The lid of a robot's hull doubles as a load deck, and this part holds it up across the 464 mm between the side walls. Along each wall runs a rail, 25 mm wide and 8 thick, whose top lies 1.6 mm below the lid's underside with a foam seal in that gap; cables pass 57 mm below the lid. All of a 300 kg payload may stand over one rib on a base 200 mm wide, and jolts double it; 240 ribs are needed a year.

Load on a span calls for depth, and the cables allow 57 mm. A plate of S235 on edge, 45 high and 8 thick, has a section modulus of 8 x 45² / 6 = 2,700 mm³. The payload bends it with 268 N m, which gives 99 MPa, or 198 in a jolt, against a yield of 235.

The rib must touch the lid itself, otherwise the load would rest on the foam. So each end is notched 9.6 mm deep, for the rail's 8 mm and the 1.6 mm gap, and the middle stands up to the lid. The notch is 25.3 wide, which leaves 0.3 mm beside the rail. Below it, 35.4 mm of plate remains to weld to the wall.

Laser cutting gives outline and notches in one pass.

CAD program (build123d, mm):

```python
"""Deck rib. Stands on edge in the hull and bears the lid, notched for rails and gasket. Drawn lying flat: y points up to the lid, whose underside is at y = 0."""

from build123d import *

SIDES = (1, -1)  # left, right
HULL_W = 470
SHEET = 3
PLATE = 8  # thickness of ribs and rails
INNER_W = HULL_W - 2 * SHEET
RAIL_W = 25  # flat bar under the lid's edge
RAIL_Y = (INNER_W - RAIL_W) / 2
RIB_H = 45
RIB_PLAY = 0.3
WASHERS = {6: (6.4, 12, 1.6), 8: (8.4, 16, 1.6), 10: (10.5, 20, 2)}  # ISO 7089
_, SPACER_D, LID_GAP = WASHERS[8]  # a washer under the lid at each screw stops the foam at 30 % squeeze

with BuildPart() as rib:
    with BuildSketch():
        Rectangle(INNER_W, RIB_H, align=(Align.CENTER, Align.MAX))
        with Locations(*[(s * RAIL_Y, 0) for s in SIDES]):
            Rectangle(RAIL_W + 2 * RIB_PLAY, 2 * (PLATE + LID_GAP), mode=Mode.SUBTRACT)
    extrude(amount=PLATE)

result = rib.part
```
